Argon reaches each sputter source of a coater through the source's flange. Outside, a short pipe leads it from the flange to a hose union.

- The flange is stainless steel, 12 mm thick, with a 6.1 mm hole. A tube from the vacuum side already fills the inner 6 mm of it.
- The joint in the flange is permanent and tight to high vacuum. It is made in the same furnace run as the flange's other joints.
- The union is a compression type for 6 mm tube. It grips the last 8 mm, which must be straight and round, and is 14 mm across its corners.
- It points along the flange, 20° off straight down, and ends its grip within 45 mm of the hole.
- A water line runs beside it, higher up: stay within 30 mm of the flange's outer face, union included.
- The flow is at most 100 cm³ of argon a minute, at room temperature. A knock of 50 N on the end mustn't bend it.
- 60 a year.

A bent tube turns the corner without an extra joint that could leak. I use 316L, 6 mm outside and 4 mm inside, brazed 6 mm deep into the flange, where it meets the inner tube end to end.

The knock decides the wall. The end is 36 mm from the riser, so 50 N gives 1.8 N m, and with a section modulus of 17 mm³ that is 106 MPa. The furnace leaves the steel soft, at about 170 MPa yield. A 0.5 mm wall would see 164 MPa, which is too close. The small argon flow would pass through far less than 4 mm.

The bend has a radius of 12 mm, twice the diameter. It starts 4 mm above the flange, which puts the axis 16 mm up. The union's corners then clear the flange by 9 mm and reach 23 mm, well under the water line.

After the bend come 24 mm of straight tube: 8 for the union's grip and 16 on which its nut can slide back.

The part in OpenSCAD (millimetres):

```openscad
// Gas tube. z 0 is the flange's vacuum face and z 12 its outer face;
// -y is the way the union points, 20° off straight down.

$fn = 96;

SOURCE_T = 12;
TUBE_D = 6;
TUBE_BORE = 4;
TUBE_BEND = 12;
TAIL_OUT = 28;   // stand-off
TAIL_DROP = 36;  // drop

eps = 0.01;

// A round bar along the tube's run, each end lengthened by extra.
module run(d, radius, extra = 0) {
    start = SOURCE_T / 2;
    bend_z = TAIL_OUT - radius;

    translate([0, 0, start - extra])
        cylinder(d = d, h = bend_z - start + extra + eps);

    translate([0, -radius, bend_z])
        rotate([90, 0, 90])
            rotate_extrude(angle = 90)
                translate([radius, 0])
                    circle(d = d);

    translate([0, -radius + eps, TAIL_OUT])
        rotate([90, 0, 0])
            cylinder(d = d, h = TAIL_DROP - radius + extra + eps);
}

// A tube along straight runs with bends of one radius.
module piped(d, inside, radius) {
    difference() {
        run(d, radius);
        run(inside, radius, extra = 1);
    }
}

piped(TUBE_D, TUBE_BORE, TUBE_BEND);
```
